- Trim ring for a delivery vehicle's steel wheel; it holds a snap-on centre disc. Datum: the wheel's axis and middle plane, measured outward.
- The wheel offers three bosses with M5 threads, 8 mm deep, on a 190 mm circle. Their faces are at 32 mm.
- The disc is 278 mm across and rests at 107 mm. Its skirt is 266 mm across; spring tongues on it carry a bead of 267.6 mm, at 96.5 mm.
- With the disc off, four wheel nuts on a 101.6 mm circle must be free for a socket. A hub cap, 52 mm across, reaches out to 96 mm.
- The tyre's valve, 8 mm thick, stands opposite one boss and leans 34° inward. Its tip is 97 mm from the axis, at 73 mm. With the disc off, it must take an air chuck.
- The tyre's wall stands at 96 mm where its radius is 157, and further out beyond that.
- Washing, grit, and the odd kick.
- Twenty a year.

The disc needs an undercut to snap behind, and the ring must stand on tall posts. Printing in PA12 gives both in one piece; it is then sanded and painted.

The bore is 266.4 mm, 0.2 mm clear of the skirt in radius. It ends in a lip at 97 mm, behind which the bead catches by 0.6 mm. The visible rim runs out to 318 mm across. Its outer edge clears the tyre's wall by only about 3 mm, so rubbing under load must be tried.

A 4 mm web leads inward to an opening 170 mm across, which passes the hub cap and a socket on the nuts, so the ring stays on when a wheel comes off. Three posts, 16 mm thick and 54 tall, reach the bosses. Each is counterbored to leave 8 mm under the head, so an M5 × 16 screw uses the full thread.

A plain web would block the tyre's valve: it would lie 13 mm in front of the tip and across its line, so a straight air chuck couldn't go on until the ring was unscrewed. The web therefore has a round-ended notch opposite one post, 30 mm wide and open to the middle. It reaches out to 105 mm from the axis; a chuck 20 mm thick needs 100 mm there. The posts fit the bosses in three positions, so the ring must be put on with its notch over the valve.

The model, in FreeCAD:

```python
"""Cover ring. Three posts stand on the wheel's web; the disc snaps into the bore. The notch goes over the tyre's valve."""

import math

import FreeCAD as App
import Part
from FreeCAD import Vector

RING_R, DISC_R, COVER_FACE = 159, 139, 108
HUB_FACE = 28
WEB_T = 4
COVER_POSTS = 95
POST_SEAT = 8
VALVE_NOTCH = (105, 30)  # its reach from the axis, and its width; it passes an air chuck

bore, seat, web = DISC_R - 5.8, COVER_FACE - 1, COVER_FACE - 22

arc = Part.Arc(Vector(DISC_R + 6, 0, seat), Vector(RING_R - 5, 0, seat - 1.8), Vector(RING_R, 0, seat - 7))
points = [(RING_R, seat - 7), (DISC_R + 1, seat - 10), (DISC_R + 1, web), (COVER_POSTS - 10, web), (COVER_POSTS - 10, web + 4), (bore + 2.5, web + 4),
          (bore + 2.5, seat - 10), (bore, seat - 10), (bore, seat - 1), (bore + 1, seat), (DISC_R + 6, seat)]
outline = Part.makePolygon([Vector(x, 0, z) for x, z in points])
profile = Part.Face(Part.Wire([arc.toShape()] + outline.Edges))
cover = profile.revolve(Vector(0, 0, 0), Vector(0, 0, 1), 360)

post_foot = HUB_FACE + WEB_T
posts, holes = [], []
for angle in (0, 120, 240):
    x = COVER_POSTS * math.cos(math.radians(angle))
    y = COVER_POSTS * math.sin(math.radians(angle))
    posts.append(Part.makeCylinder(8, web - post_foot, Vector(x, y, post_foot)))
    holes.append(Part.makeCylinder(2.75, web + 5 - post_foot, Vector(x, y, post_foot - 1)))
    holes.append(Part.makeCylinder(5.5, web + 5 - post_foot - POST_SEAT, Vector(x, y, post_foot + POST_SEAT)))
cover = cover.multiFuse(posts).removeSplitter()
for hole in holes:
    cover = cover.cut(hole)

reach, width = VALVE_NOTCH
r = width / 2
z = web - 10
notch = Part.Wire([
    Part.LineSegment(Vector(-r, r, z), Vector(r - reach, r, z)).toShape(),
    Part.Arc(Vector(r - reach, r, z), Vector(-reach, 0, z), Vector(r - reach, -r, z)).toShape(),
    Part.LineSegment(Vector(r - reach, -r, z), Vector(-r, -r, z)).toShape(),
    Part.Arc(Vector(-r, -r, z), Vector(0, 0, z), Vector(-r, r, z)).toShape(),
])
cover = cover.cut(Part.Face(notch).extrude(Vector(0, 0, 20)))

result = cover.removeSplitter()
Part.show(result)
```
